Wanted: 680,000 screws a year, 34 for each protection relay. Each one works a wire clamp by lifting a threaded cage while its own tip turns on a fixed blade. Heights are above the blade, in mm.
- Cages: M2.5 x 0.45 thread. There are two types; when shut, the top of the taller one stands at height 6.0.
- Driver: flat blade 0.6 x 3.5, torque 0.4 N m.
- Tip load: 800 N, or 1300 N if the thread is slippery.
- Housing: a bore of 4.17 at its narrowest ends at height 8.5 under a lip with a 3.65 opening. The lip must keep the screw in, and when the screw is undone it pushes back on it to lower the cage.
- The cubicle is indoors, at up to 55 °C.

Torque sizes the steel. At the thread's root, 1.95 mm across, 0.4 N m gives 16 x 400 / (π x 1.95³) = 275 N/mm² in shear. That would twist a soft screw, so I use 23MnB4, hardened to about 30 HRC. Heading and thread rolling suit 680,000 a year, and zinc plating protects against rust.

The thread is 6.1 mm long because the taller cage climbs to 6.0 mm. A plain neck of 0.5 mm follows, 2.2 mm in diameter, which is the size of the blank before rolling. It keeps the head above the raised cage, and a 0.2 mm radius eases the corner under the head.

The head is 4 mm across. It turns freely in the bore but cannot pass the 3.65 mm lip. Its top is at 8.2 mm, 0.3 mm below the lip, so undoing the screw soon brings it to bear there and drives the cage down.

A slot 0.7 mm wide takes the 0.6 mm driver. It is 0.8 mm deep, half the head's height.

The part in CadQuery (millimetres):

```python
"""Terminal screw."""

import cadquery as cq

HEAD_D = 4
SLOT_W = 0.7
THREAD = 2.5
NECK_D = 2.2
THREADED = 6.1
SHANK = 6.6
HEAD_H = 1.6
SLOT_DEEP = 0.8

screw = (
    cq.Workplane("XY")
    .circle(THREAD / 2)
    .extrude(THREADED)
    .faces(">Z")
    .workplane()
    .circle(NECK_D / 2)
    .extrude(SHANK - THREADED)
    .faces(">Z")
    .workplane()
    .circle(HEAD_D / 2)
    .extrude(HEAD_H)
)

# underside of the head: rim and neck
screw = screw.faces("-Z").faces(">Z").edges().fillet(0.2)
screw = screw.faces(">Z").edges().fillet(0.1)

# driver slot, right across the head
screw = (
    screw.faces(">Z")
    .workplane(origin=(0, 0, SHANK + HEAD_H))
    .rect(2 * HEAD_D, SLOT_W)
    .cutBlind(-SLOT_DEEP)
)

result = screw
```
